This part joins the feet of a forklift's two outer mast rails and carries both lift cylinders. x runs forward from the axle's axis, y sideways from the middle, heights up from the axle.

- Saddles support it from below at height 100, over x = -65 to 65 and y = 360 to 400 on each side.
- The rails' rear faces are at x = 65, up to y = 390; the tie is welded to rails and saddles.
- Moving inner rails pass with their rear faces at x = 40, from y = 245 to 315.
- Cylinder bases of 76 mm stand on top at x = -10, y = ±345. Each is held by an M12 screw from below and presses with up to 47 kN.
- Three devices stand between them, the deepest 70 mm, centred on x = -32. Their M6 screws are on that line at y = -279, -151, -56, 56, 179 and 241.

Painted, indoors. Yearly need: 120.

The cylinders stand only 15 mm inboard of the saddles, so the tie is mostly a thick seat and hardly a beam. At the saddle's edge, 47 kN x 15 mm = 0.7 kN m bends a section of 101 x 40 mm: 26 MPa. S355 plate of 40 mm also leaves depth for threads.

A flame cuts this thickness at low cost, and no edge needs more accuracy than a weld. Holes and threads are drilled in a jig.

The outline follows the neighbours. Its ends reach x = 65 to meet the rails' flanges, from y = 360 to 390. Under the cylinders the front edge is at x = 34: 6 mm ahead of their bases and 6 mm behind the moving rails. Between the cylinders it steps back to x = 6. With the rear edge at x = -67, this leaves 73 mm for the 70 mm device.

The cylinder screws have 13.5 mm holes. The devices get M6 threads 13 mm deep, so they are fitted from above.

CAD program (FreeCAD, mm):

```python
"""Foot tie. Its underside lies on z = 0, at height 100 above the axle."""

import FreeCAD as App
import Part
from FreeCAD import Vector
from math import radians, sin, tan

SIDES = (-1, 1)  # right, left
DOWN = Vector(0, 0, -1)
PITCH = {3: 0.5, 4: 0.7, 5: 0.8, 6: 1, 8: 1.25, 10: 1.5, 12: 1.75, 16: 2, 20: 2.5, 24: 3}
CLEAR = {3: 3.4, 4: 4.5, 5: 5.5, 6: 6.6, 8: 9, 10: 11, 12: 13.5, 16: 17.5, 20: 22, 24: 26}
TAP_DRILL = {3: 2.5, 4: 3.3, 5: 4.2, 6: 5, 8: 6.8, 10: 8.5, 12: 10.2, 16: 14, 20: 17.5, 24: 21}
THICK = 40
RAIL = (200, 70, 20)  # rolled mast channel with one wall thickness
OUTER_X = 165
OUTER_Y = 390
INNER_Y = 315
TIE_GAP_X = -65
SADDLE_Y = 360
LIFT_X = -10
LIFT_Y = 345
FOOT_UNITS = {"Height encoder": (70, 146, 112, -215), "Lowering valve": (60, 130, 70, 0), "Tilt sensor": (50, 80, 30, 210)}
FOOT_UNIT_X = -32


def across(half):
    """An outline from its half, which is mirrored in the second coordinate."""
    return half + [(p[0], -p[1], *p[2:]) for p in half[::-1]]


def outline(points):
    """A face through corners (u, v) or (u, v, radius)."""
    if sum(a[0] * b[1] - a[1] * b[0] for a, b in zip(points, points[1:] + points[:1])) < 0:
        points = points[::-1]
    corners = [Vector(p[0], p[1], 0) for p in points]
    arcs, ends = [], []
    for i, p in enumerate(points):
        corner = corners[i]
        if len(p) > 2:
            back = (corners[i - 1] - corner).normalize()
            ahead = (corners[(i + 1) % len(corners)] - corner).normalize()
            half = back.getAngle(ahead) / 2
            start = corner + back * (p[2] / tan(half))
            end = corner + ahead * (p[2] / tan(half))
            middle = corner + (back + ahead).normalize() * (p[2] / sin(half) - p[2])
            arcs.append(Part.Arc(start, middle, end).toShape())
            ends.append((start, end))
        else:
            arcs.append(None)
            ends.append((corner, corner))
    edges = []
    for i, arc in enumerate(arcs):
        if arc:
            edges.append(arc)
        edges.append(Part.LineSegment(ends[i][1], ends[(i + 1) % len(ends)][0]).toShape())
    return Part.Face(Part.Wire(edges))


def slab(points, z0, z1):
    """Extrudes corners from z0 to z1."""
    face = outline(points)
    face.translate(Vector(0, 0, z0))
    return face.extrude(Vector(0, 0, z1 - z0))


def holes(d, z0, z1, spots=((0, 0),)):
    return [Part.makeCylinder(d / 2, z1 - z0, Vector(x, y, z0)) for x, y in spots]


def tapped(size, at, way, depth):
    """A blind thread, with its tap drill three pitches deeper."""
    core, deep = TAP_DRILL[size] / 2, depth + 3 * PITCH[size]
    return [
        Part.makeCylinder(size / 2, depth + 0.5, at - way * 0.5, way),
        Part.makeCylinder(core, deep - depth, at + way * depth, way),
        Part.makeCone(core, 0, core / tan(radians(59)), at + way * deep, way),
    ]


FOOT_UNIT_SCREWS = [(FOOT_UNIT_X, y + s * (width / 2 - 9)) for _, width, _, y in FOOT_UNITS.values() for s in SIDES]

flange = OUTER_X - RAIL[0] / 2
part = slab(across([(TIE_GAP_X - 2, OUTER_Y, 15), (flange, OUTER_Y), (flange, SADDLE_Y), (34, SADDLE_Y), (34, INNER_Y - 8), (6, INNER_Y - 18, 15)]), 0, THICK)
for hole in holes(CLEAR[12], 0, THICK, [(LIFT_X, s * LIFT_Y) for s in SIDES]):
    part = part.cut(hole)
for x, y in FOOT_UNIT_SCREWS:
    for tool in tapped(6, Vector(x, y, THICK), DOWN, 13):
        part = part.cut(tool)

result = part.removeSplitter()
Part.show(result)
```
